Where a robot's wiring enters or leaves a turning joint it must be held still, so that the free length beyond takes all the twist. The holder sits on a flat face with one M3 thread, under a screw head of 5.5 mm. The wire bundle is 4.8 mm thick and runs parallel to the screw, its centre 15 mm away from it; it is to be held by an ordinary cable tie about 12 mm above the face, and may be tugged along its length with 10 N during fitting. In three of the robot's six places the bundle runs through a 14 mm wide opening beside the thread, and the tie must sit about 11 mm below the face instead. It works under closed covers, and with six in each robot we use 14,400 a year.

A cable tie needs something upright to grip, close beside the wires. That makes this a small bent angle: a foot under the screw and a tongue along the bundle. I make it from 1 mm galvanised sheet, 8 mm wide, laser cut and bent once, with no finish to add.

The tongue's outer face stands 12.6 mm from the screw. Half the bundle is 2.4 mm, so the wires lie against the tongue with their centre at the required 15 mm.

The tongue is 16 mm high. Two half-round notches, centred 12 mm up, narrow it to a 5 mm neck, and the tie sits there without sliding off. At the three openings the same angle is screwed on the other way up, so that its tongue hangs into the opening; the foot's 1 mm then lies above the face, and the tie sits 12 − 1 = 11 mm below it.

A 10 N tug bends the foot at the edge of the screw's head: 10 × 12.25 / 1.33 = 92 MPa, which this soft steel bears.

The model, in FreeCAD:

```python
"""Tie angle. Holds the harness by a cable tie round the neck of its tongue; the screw hole is the origin."""

import math
import FreeCAD as App
import Part
from FreeCAD import Vector

CLEARANCE = {3: 3.4, 4: 4.5, 5: 5.5}
TIE_T = 1
TIE_W = 8
TIE_FOOT = 12.6
TIE_TONGUE = 16
TIE_NECK = 4


def bent_section(foot, leg, t):
    """An angle in the XZ plane: its outer corner at the origin, the foot toward -x, the leg toward +z, bent at a radius of one thickness."""
    centre = Vector(-2 * t, 0, 2 * t)
    way = Vector(1, 0, -1) * math.sqrt(0.5)
    outer = Part.Arc(Vector(-2 * t, 0, 0), centre + way * (2 * t), Vector(0, 0, 2 * t)).toShape()
    inner = Part.Arc(Vector(-t, 0, 2 * t), centre + way * t, Vector(-2 * t, 0, t)).toShape()
    return Part.Face(Part.Wire([
        Part.makeLine(Vector(-foot, 0, 0), Vector(-2 * t, 0, 0)),
        outer,
        Part.makeLine(Vector(0, 0, 2 * t), Vector(0, 0, leg)),
        Part.makeLine(Vector(0, 0, leg), Vector(-t, 0, leg)),
        Part.makeLine(Vector(-t, 0, leg), Vector(-t, 0, 2 * t)),
        inner,
        Part.makeLine(Vector(-2 * t, 0, t), Vector(-foot, 0, t)),
        Part.makeLine(Vector(-foot, 0, t), Vector(-foot, 0, 0)),
    ]))


section = bent_section(TIE_FOOT + TIE_W / 2, TIE_TONGUE, TIE_T)
angle = section.translated(Vector(TIE_FOOT, -TIE_W / 2, 0)).extrude(Vector(0, TIE_W, 0))
for y in (-TIE_W / 2, TIE_W / 2):
    angle = angle.cut(Part.makeCylinder(1.5, 4, Vector(TIE_FOOT - 2, y, TIE_TONGUE - TIE_NECK), Vector(1, 0, 0)))
angle = angle.cut(Part.makeCylinder(CLEARANCE[3] / 2, TIE_T + 2, Vector(0, 0, -1)))

result = angle.removeSplitter()
Part.show(result)
```
